The unit in question weighs up to 22 kg and slides into a rack on two rails, one on each side of its case.

- The case is 430 mm wide and the rack's opening 450 mm. Leave at least 1 mm of play on each side.
- A guide in the rack bears on the rail from below, with up to 110 N a side.
- The case offers three M4 threads in a level line, 10, 200 and 390 mm from its rear. The pan heads are 3.1 mm high.
- Air holes begin 14.7 mm below that line and 15.7 mm above it, and must stay open.
- The fitter pushes the unit in without seeing the rails' ends.
- Yearly need: 600.

A folded angle gives both things the job needs: a web to screw to the case and a foot to slide on. I laser cut it from 1.5 mm DC01 steel, fold it and plate it with yellow zinc.

The foot stands 8 mm out, so the unit measures 446 mm in the 450 mm opening, with 2 mm of play a side. The web is 20 mm high with its holes 12 mm above the foot's underside, which keeps it between the air holes.

If only 50 mm of the foot touches the guide, 110 N at its edge bends it with 110 × 6.5/(50 × 1.5²/6) = 38 MPa, far below the steel's yield.

Over the last 15 mm at each end the foot narrows to 5 mm, to find the opening. That is still outside the screw heads, which reach 4.6 mm. Both ends are alike, so one part serves left and right.

The model, in CadQuery:

```python
"""Side rail. The origin is at mid-length, 200 mm from the case's rear, on the case's side and level with the foot's underside."""

import cadquery as cq

SHEET = 1.5
CLEAR = {2.5: 2.9, 3: 3.4, 4: 4.5, 5: 5.5}
RAIL_Z, RAIL_H, RAIL_W, RAIL_HOLE = 67, 20, 8, 12  # 446 over the rails, for the JIS C 6010 opening of 450
RAIL_L, RAIL_LEAD, RAIL_TIP = 400, 15, 5
RAIL_SCREWS = [(y, RAIL_Z + RAIL_HOLE) for y in (10, 200, 390)]


def angle(length, height, width):
    """A sheet angle with a square bend along Y."""
    return (
        cq.Workplane("XZ")
        .moveTo(0, height)
        .lineTo(0, 2 * SHEET)
        .tangentArcPoint((2 * SHEET, 0), relative=False)
        .lineTo(width, 0)
        .lineTo(width, SHEET)
        .lineTo(2 * SHEET, SHEET)
        .tangentArcPoint((SHEET, 2 * SHEET), relative=False)
        .lineTo(SHEET, height)
        .close()
        .extrude(length / 2, both=True)
    )


end = RAIL_L / 2
screws = (
    cq.Workplane("YZ")
    .pushPoints([(y - end, RAIL_HOLE) for y, _ in RAIL_SCREWS])
    .circle(CLEAR[4] / 2)
    .extrude(SHEET)
)
# the tapered ends lead it into the rack
taper = (
    cq.Workplane("XY")
    .polyline([(RAIL_W, end - RAIL_LEAD), (RAIL_W, end), (RAIL_TIP, end)])
    .close()
    .extrude(SHEET, both=True)
)
rail = angle(RAIL_L, RAIL_H, RAIL_W).cut(screws).cut(taper).cut(taper.mirror("XZ"))

result = rail
```
